- An eight-year-old joins two wires with this part, by finger, without tools or solder.
- It goes into a plated brass eyelet: bore 4 mm, 3.6 mm deep, rim 7 mm across. The hole continues 0.25 mm below the eyelet.
- Two leads meet there, 1.2 mm over the insulation. Their bare ends are bundles of seven strands, 0.13 mm each, spread down the bore.
- The part must press the strands against the brass, and stay in place even before any wire is fitted.
- The joint carries 0.4 A, and up to 1.5 A for moments.
- The edge of a battery case passes 4.8 mm from the eyelet's axis.
- It will be pulled out and pushed back several times.
- 200,000 a year, two to a toy.

PP is tough and slightly soft, so it can squeeze fine strands again and again without cracking.

The stem is 3.8 mm across, which leaves 0.1 mm all round in the 4 mm bore, and so squeezes even a single layer of 0.13 mm strands by 0.03 mm. A 3.7 mm stem would leave 0.15 mm: strands that lie side by side would be 0.02 mm loose, and pressed against brass only where they bunch. A 2.1 mm hole up the stem leaves a 0.85 mm wall that can give a little, and avoids a thick core that would sink.

Without strands a 3.8 mm stem would fall out. Three slim ribs therefore stand 0.02 mm proud of the bore. Their lower ends taper, and the stem's tip is chamfered, so the cap finds its hole.

The stem is 4.8 mm long. With its tip near the eyelet's lower end, the head stays about 1.3 mm above the rim, and the 1.2 mm leads pass beneath it.

The head is 7.8 mm across, with eight flutes 0.6 mm deep for small fingers, and clears the battery case.

CAD program (CadQuery, mm):

```python
"""Terminal cap."""

import math

import cadquery as cq

DRAFT = 0.6
LEAD_IN = 0.3
EYELET_BORE = 4
CAP_D = 7.8
CAP_H = 2.4
CAP_FLUTES = 8
CAP_STEM_L = 4.8
CAP_STEM_D, CAP_STEM_BORE = 3.8, 2.1
CAP_RIBS, CAP_RIB_R, CAP_GRIP = 3, 0.4, 0.02

flutes = (
    cq.Workplane("XY")
    .polarArray(CAP_D / 2 + 1.1, 180 / CAP_FLUTES, 360, CAP_FLUTES)
    .circle(1.7)
    .extrude(CAP_H)
)
cap = cq.Workplane("XY").circle(CAP_D / 2).extrude(CAP_H).cut(flutes)

dome_d, dome_h = CAP_D - 1.6, 0.7
dome_r = (dome_d**2 / 4 + dome_h**2) / (2 * dome_h)
half = math.asin(dome_d / 2 / dome_r) / 2
dome = (
    cq.Workplane("XZ")
    .moveTo(dome_d / 2, CAP_H)
    .lineTo(0, CAP_H)
    .lineTo(0, CAP_H + dome_h)
    .threePointArc(
        (dome_r * math.sin(half), CAP_H + dome_h - dome_r * (1 - math.cos(half))),
        (dome_d / 2, CAP_H),
    )
    .close()
    .revolve(360, (0, 0, 0), (0, 1, 0))
)

# The hollow stem leaves 0.1 round it in the eyelet, which squeezes the leads' 0.13 strands; three slim ribs keep it in
stem = (
    cq.Workplane("XY")
    .circle(CAP_STEM_D / 2)
    .extrude(-CAP_STEM_L)
    .faces("<Z")
    .edges()
    .chamfer(LEAD_IN)
)
rib_end = CAP_STEM_L - 1.2
rib = (
    cq.Workplane("XZ")
    .polyline(
        [
            (0, 0),
            (CAP_RIB_R, 0),
            (CAP_RIB_R, -rib_end),
            (CAP_RIB_R / 2, -rib_end - 0.7),
            (0, -rib_end - 0.7),
        ]
    )
    .close()
    .revolve(360, (0, 0, 0), (0, 1, 0))
    .val()
)
ribs = (
    cq.Workplane("XY")
    .polarArray(EYELET_BORE / 2 + CAP_GRIP - CAP_RIB_R, 90, 360, CAP_RIBS)
    .eachpoint(lambda loc: rib.moved(loc))
)
bore = (
    cq.Workplane("XY", origin=(0, 0, -CAP_STEM_L))
    .circle(CAP_STEM_BORE / 2)
    .extrude(CAP_STEM_L + CAP_H - 0.8, taper=DRAFT)
)

result = cap.union(dome).union(stem).union(ribs).cut(bore)
```
